- Middle shaft of a two-stage spur gearbox that turns a robot's forearm.
- Distances run from its rear end face:
  - ball bearing 15 × 32 × 9: 0 to 9 mm
  - input wheel, 14.988 mm bore, 5 mm keyway, hub 9 to 35 mm
  - output wheel, module 1.75, 98 teeth, shift −0.3: face 64 to 94 mm, centre distance 98 mm, reduction 7
  - roller bearing 15 × 35 × 11: 98 to 109 mm
- Peak torque 80 N m, 32 N m continuous, reversing, about 290 rpm.
- Mesh play 0.04 mm; gear oil.
- Wheel and bearing rings are pressed on at the bench.
- Made 1,800 times a year.

Seven to one against 98 teeth means a pinion of 14. Its root is 21.2 mm across, too small to bore for a shaft, so pinion and shaft are one piece of 16MnCr5.

The teeth are 32 mm wide for a 30 mm wheel. At peak they carry 80 / 0.01225 = 6.5 kN, about 355 MPa at the root, so they are case-hardened. The shaft is 20 mm on both sides of them, below the root, and the hob runs out freely. The front one also forms the shoulder of the roller bearing.

Both ends are ground to 15.012 mm. That fit grips the bearing rings and holds the input wheel with roughly 100 N m; a 5 × 5 × 22 key backs it up. Between the bearings the pinion's root bends with about 140 MPa at peak. The weakest section is the 15 mm journal where the input wheel meets its shoulder: the pinion's load bends it with about 160 MPa, the input mesh adds up to 30, and the torque twists it with 120. Together that is about 280 MPa, against some 600 at which the core yields. But the load reverses, and would start cracks in sharp inner corners at both 15 mm journals' shoulders, and also in those at both ends of the pinion, where the rear one bends with about 135 MPa. So all four have a radius of 0.3 mm, which still lets the wheel and the bearing ring seat and stays below the root of the teeth. At the weakest section such a corner still counts about 2.3 times in bending and 1.8 times in twist: √((2.3 × 190)² + 3 × (1.8 × 120)²) = 575 MPa at peak, and 230 in continuous running. The hardened case, which covers the whole shaft, bears 600 or more in reversal. The flanks are ground last, from the journals, to keep run-out out of the play.

The model, in CadQuery:

```python
"""Countershaft, along z. Its rear end face lies at z = 109, and its front one at z = 218."""

import math
import cadquery as cq

SNUG = 0.012  # on a journal that takes a bearing
LEAD = 0.5


def polar(radius, angle):
    return radius * math.cos(math.radians(angle)), radius * math.sin(math.radians(angle))


COUNTER_PINION = (1.75, 14, 0.3)  # module, teeth, shift
PRESSURE_ANGLE = 20
BACKLASH = 0.02  # off each tooth, as set
KEY_WIDTH, KEY_LENGTH, KEY_SUNK = 5, 22, 3  # DIN 6885 A


def tip_d(gear):
    module, teeth, shift = gear
    return module * (teeth + 2 + 2 * shift)


def flank(gear, addendum=1.0, dedendum=1.25, thinned=BACKLASH):
    """(radius, half the tooth's angle) up an involute flank, from the root."""
    m, z, shift = gear
    alpha = math.radians(PRESSURE_ANGLE)
    base, root, tip = m * z / 2 * math.cos(alpha), m * (z / 2 + shift - dedendum), m * (z / 2 + shift + addendum)
    half = (math.pi / 2 + 2 * shift * math.tan(alpha) - thinned / m) / z + math.tan(alpha) - alpha
    radii = [root + (tip - root) * k / 5 for k in range(6)]
    rolls = [math.acos(min(1, base / r)) for r in radii]
    return [(r, math.degrees(half - math.tan(a) + a)) for r, a in zip(radii, rolls)]


def tooth_gaps(gear, z0, z1):
    module, teeth, _ = gear
    step = 360 / teeth
    sketch = cq.Workplane("XY", origin=(0, 0, z0 - LEAD)).circle(tip_d(gear) / 2 + module)
    for k in range(teeth):
        rising, falling = [[polar(r, k * step + s * angle) for r, angle in flank(gear, 1.1)] for s in (-1, 1)]
        sketch = sketch.lineTo(*rising[0]) if k else sketch.moveTo(*rising[0])
        sketch = (
            sketch.spline(rising[1:], includeCurrent=True)
            .lineTo(*falling[-1])
            .spline(falling[-2::-1], includeCurrent=True)
        )
    return sketch.close().extrude(z1 - z0 + 2 * LEAD)


B6002_WIDTH = 9
NJ202_WIDTH = 11
HOUSE_FRONT = 103
MOTOR_PLATE_T = 15
GEAR_FACE = HOUSE_FRONT + MOTOR_PLATE_T
INPUT_HUB_X = 144
RIM_4_REAR, RIM_4_FRONT = 173, 203
TAPER_X = 207
THIN = 15
REAR_KEY_X = GEAR_FACE + 13
CORNER_R = 0.3  # in the four inner corners, against cracks; the chamfers of the wheel and the bearing ring clear it

rear, front = GEAR_FACE - B6002_WIDTH, TAPER_X + NJ202_WIDTH
rim_rear, rim_front = RIM_4_REAR - 1, RIM_4_FRONT + 1
journal_r, body_r, rim_r = (THIN + SNUG) / 2, 20 / 2, tip_d(COUNTER_PINION) / 2

# The rim that takes the teeth keeps its edges.
shaft = (
    cq.Workplane("XZ")
    .moveTo(0, rear)
    .lineTo(journal_r - LEAD, rear)
    .lineTo(journal_r, rear + LEAD)
    .lineTo(journal_r, INPUT_HUB_X - CORNER_R)
    .tangentArcPoint((CORNER_R, CORNER_R))
    .lineTo(body_r - LEAD, INPUT_HUB_X)
    .lineTo(body_r, INPUT_HUB_X + LEAD)
    .lineTo(body_r, rim_rear - CORNER_R)
    .tangentArcPoint((CORNER_R, CORNER_R))
    .lineTo(rim_r, rim_rear)
    .lineTo(rim_r, rim_front)
    .lineTo(body_r + CORNER_R, rim_front)
    .tangentArcPoint((-CORNER_R, CORNER_R))
    .lineTo(body_r, TAPER_X - LEAD)
    .lineTo(body_r - LEAD, TAPER_X)
    .lineTo(journal_r + CORNER_R, TAPER_X)
    .tangentArcPoint((-CORNER_R, CORNER_R))
    .lineTo(journal_r, front - LEAD)
    .lineTo(journal_r - LEAD, front)
    .lineTo(0, front)
    .close()
    .revolve(360, (0, 0, 0), (0, 1, 0))
)

keyseat = (
    cq.Workplane("YZ", origin=(THIN / 2 + LEAD, 0, REAR_KEY_X))
    .slot2D(KEY_LENGTH, KEY_WIDTH, 90)
    .extrude(-(KEY_SUNK + LEAD))
)

result = shaft.cut(keyseat).cut(tooth_gaps(COUNTER_PINION, rim_rear, rim_front), clean=False)
```
